This is the lower front of an X-ray positioner's column, which people lean on and trolleys knock. Take the middle of the front face at floor level as datum, x to the right and y backward. It stands on a base plate at 15.9 mm, where 4 mm dowels rise 15 mm at (−120, 7.5), (70, 7.5) and (±157.5, 125); an upper cover of the same outline sits on it at 1,400 mm, located at the same four points. The rear covers, with their sides at x ±165, begin at y 145 up to a height of 375 mm. Above that they are cut back to y 200, which leaves a slot on each side for the arms of the lift's carriage. An acrylic light diffuser wraps the right front corner, radius 35, from x 97 to y 45. It slides down from above on 2.5 mm tongues that reach 5.7 mm behind the cover's edges. A 12 mm LED tape lies behind it, with its lead leaving near the foot. Inside, the lift's moving parts start at y 66; outside, its carriage runs up and down 4 mm in front of the face and 6 mm beside the sides. Two hundred a year.

Everything on this cover runs straight up: the outline, the light's channel and the four dowel points. That makes it an extrusion in 6063, sawn to 1,384 mm, and the upper cover can come from the same die.

The wall is 3 mm for knocks. Four round ports, 11 mm outside with a 4.2 mm bore, run the full length. At the foot a jig opens them to 4.5 mm for 20 mm, so the cover drops over its dowels without visible screws.

At the right front corner the skin is left out, and a channel lies behind the gap. Its walls stand 6 mm past the skin's edges, which leaves two lips for the diffuser's tongues. The tape sticks to the channel's back wall, which ends at y 54, clear of the lift. A 9.5 mm hole at 45 mm height lets the lead through. The sides stop 1 mm short of the rear covers up to 375 mm, and above that form the front edges of the carriage's slots.

The model, in CadQuery:

```python
"""Front cover. Stands on the base plate's dowels, and carries those of the upper half."""

import cadquery as cq

THICK_PLATE = 15.88
WALL = 3
COLUMN_HALF = 165
COLUMN_CORNER = 35
COVER_SEAM = 1400  # the front cover and its light part here: the upper half comes off with the carriage down, the lower with it up
SLOT_Y = (145, 200)
LIGHT_X, LIGHT_Y = 97, 45  # the light strip wraps the right front corner from here to there
PORTS = [(-120, 7.5), (70, 7.5), (-157.5, 125), (157.5, 125)]  # screw ports of the front cover
LIGHT_LEAD = (145, 45)
TAP_DRILL = {3: 2.5, 4: 3.3, 5: 4.2, 6: 5, 8: 6.8, 10: 8.5, 12: 10.2, 16: 14}
CLEAR = {3: 3.4, 4: 4.5, 5: 5.5, 6: 6.6, 8: 9, 10: 11, 12: 13.5}


def front_profile(z):
    """An extrusion with four screw ports and a channel for the light."""
    edge, side = SLOT_Y[0] - 1, COLUMN_HALF
    length = z[1] - z[0]
    bend = COLUMN_CORNER - side  # x where the corner runs out into the front
    left, back = LIGHT_X - 6, LIGHT_Y + 6  # the channel's faces towards the light
    return (
        cq.Workplane("XY", origin=(0, 0, z[0]))
        # front and left side
        .moveTo(-side, edge)
        .lineTo(-side, COLUMN_CORNER)
        .tangentArcPoint((bend, 0), relative=False)
        .lineTo(LIGHT_X, 0)
        .lineTo(LIGHT_X, WALL)
        .lineTo(bend, WALL)
        .tangentArcPoint((-side + WALL, COLUMN_CORNER), relative=False)
        .lineTo(-side + WALL, edge)
        .close()
        .extrude(length)
        # right side
        .moveTo(side - WALL / 2, (LIGHT_Y + edge) / 2)
        .rect(WALL, edge - LIGHT_Y)
        .extrude(length)
        # channel for the light
        .moveTo(left, 1)
        .lineTo(left, back - 2)
        .tangentArcPoint((left + 2, back), relative=False)
        .lineTo(side - 1, back)
        .lineTo(side - 1, back + WALL)
        .lineTo(left + 2, back + WALL)
        .tangentArcPoint((left - WALL, back - 2), relative=False)
        .lineTo(left - WALL, 1)
        .close()
        .extrude(length)
        # screw ports
        .pushPoints(PORTS)
        .circle(11 / 2)
        .extrude(length)
        .pushPoints(PORTS)
        .circle(TAP_DRILL[5] / 2)
        .cutThruAll()
    )


# opened for the dowels, in a jig that holds the profile to its shape
cover = (
    front_profile((THICK_PLATE, COVER_SEAM))
    .pushPoints(PORTS)
    .circle(CLEAR[4] / 2)
    .cutBlind(20)
)

# the light's lead
lead = (
    cq.Workplane("XZ", origin=(0, LIGHT_Y + 6, 0))
    .moveTo(*LIGHT_LEAD)
    .circle(9.5 / 2)
    .extrude(-WALL)
)

result = cover.cut(lead)
```
